The cables of two robot wrist motors pass from the fixed elbow housing to the rolling forearm as two flat bands, each 3 mm thick and 30 wide, which roll between a turning core and this fixed part. The core turns 210° each way. Measured backward from the motors' tails, it is Ø96 up to 8 mm and Ø56 from there to 36; the bands' middle lies at 24. They may not bend tighter than 30 mm in radius. A bracket holds this part on one side, with a flat face 102 from the axis and two M5 screws at 15 and 31, 22 off the centre line; the round Ø10 cables arrive beside it. A thin lid closes the rear. Someone may lean on it with 200 N. One robot needs one, so 200 a year.

The bend radius sets the diameter. Core radius 28, two bends of 30 and both bands lying on core and wall need about 97 mm, so the inside is radius 99. On the core itself the inner band's middle bends at only 29.5, so the core must grow to Ø57 to keep the limit of 30; the sum then gives 97.5, which still fits. Inside height is 34, which leaves the bands 2 mm at each edge.

It is a shallow pot turned from thick 6061 tube, 38 high, with a 4 mm floor. The hole in the floor is Ø100, 2 mm clear of the core all round. The wall is 7 mm, enough for four M3 threads for the lid.

A flat at 102 meets the bracket. On its centre line only 3 mm of wall is left, but at the screws, 22 mm to the side, there is 5.5 for the M5 threads. A 200 N push from behind on the far rim, 208 mm from the flat, puts about 1.3 kN on the further screw. In the other half of the flat, a notch 28 wide and 26 deep lets in the cables.

CAD program (FreeCAD, mm):

```python
"""Cable drum. z runs backward from the front of its floor, which lies 3 mm behind the motors' tails; x points to the bracket."""

import math
import FreeCAD as App
import Part
from FreeCAD import Vector

PITCH = {3: 0.5, 4: 0.7, 5: 0.8, 6: 1, 8: 1.25, 10: 1.5, 12: 1.75, 14: 2}
RING_R = 106
CABLE_DRUM_H = 38
CABLE_DRUM_WALL = 7
DRUM_FLAT = 102


def polar(r, angle, about=(0, 0)):
    return about[0] + r * math.cos(math.radians(angle)), about[1] + r * math.sin(math.radians(angle))


def circle_of(d, count, first=0, about=(0, 0)):
    return [polar(d / 2, first + k * 360 / count, about) for k in range(count)]


def turned(profile):
    """Revolves a profile of (r, z) about z."""
    points = [Vector(r, 0, z) for r, z in profile]
    face = Part.Face(Part.makePolygon(points + points[:1]))
    return face.revolve(Vector(0, 0, 0), Vector(0, 0, 1), 360)


def oblong(w, h, r, about, z, height):
    """A block centred on a point in x and y, with its upright edges rounded."""
    block = Part.makeBox(w, h, height, Vector(about[0] - w / 2, about[1] - h / 2, z))
    if r:
        upright = [e for e in block.Edges if e.BoundBox.ZLength > height / 2]
        block = block.makeFillet(r, upright)
    return block


def tap_drill(size):
    return round(size - PITCH[size] + 0.001, 1)


def tapped(size, depth):
    """A blind tapped hole, down from the origin."""
    r = tap_drill(size) / 2
    deep = depth + 3 * PITCH[size]  # how deep the full diameter is drilled
    return turned([(0, 0), (0, -deep - 0.6 * r), (r, -deep), (r, -depth), (size / 2, -depth), (size / 2, 0)])


HUB_D = 96
DRUM_FLOOR = 4
BORE_R = HUB_D / 2 + 2
INNER_R = RING_R - CABLE_DRUM_WALL
CHAMFER = 0.5
CABLE_DRUM = [
    (BORE_R + CHAMFER, 0),
    (RING_R - CHAMFER, 0),
    (RING_R, CHAMFER),
    (RING_R, CABLE_DRUM_H - CHAMFER),
    (RING_R - CHAMFER, CABLE_DRUM_H),
    (INNER_R + CHAMFER, CABLE_DRUM_H),
    (INNER_R, CABLE_DRUM_H - CHAMFER),
    (INNER_R, DRUM_FLOOR),
    (BORE_R + CHAMFER, DRUM_FLOOR),
    (BORE_R, DRUM_FLOOR - CHAMFER),
    (BORE_R, CHAMFER),
]
LID_SCREWS = circle_of(2 * RING_R - CABLE_DRUM_WALL, 4, 60)
LID_TAPS = [tapped(3, 7).translated(Vector(x, y, CABLE_DRUM_H)) for x, y in LID_SCREWS]
DRUM_TAPS = [Part.makeCylinder(5 / 2, 8, Vector(DRUM_FLAT, y, z), Vector(-1, 0, 0)) for y, z in [(22, 12), (22, 28)]]
DRUM_NOTCH, DRUM_NOTCH_DEPTH = (36, 28, 8, (DRUM_FLAT - 2, -14)), 26  # the cables come in here

drum = turned(CABLE_DRUM)
drum = drum.cut(oblong(10, 80, 0, (DRUM_FLAT + 5, 0), 0, CABLE_DRUM_H))
drum = drum.cut(oblong(*DRUM_NOTCH, CABLE_DRUM_H - DRUM_NOTCH_DEPTH, DRUM_NOTCH_DEPTH))
for hole in LID_TAPS + DRUM_TAPS:
    drum = drum.cut(hole)

result = drum.removeSplitter()
Part.show(result)
```
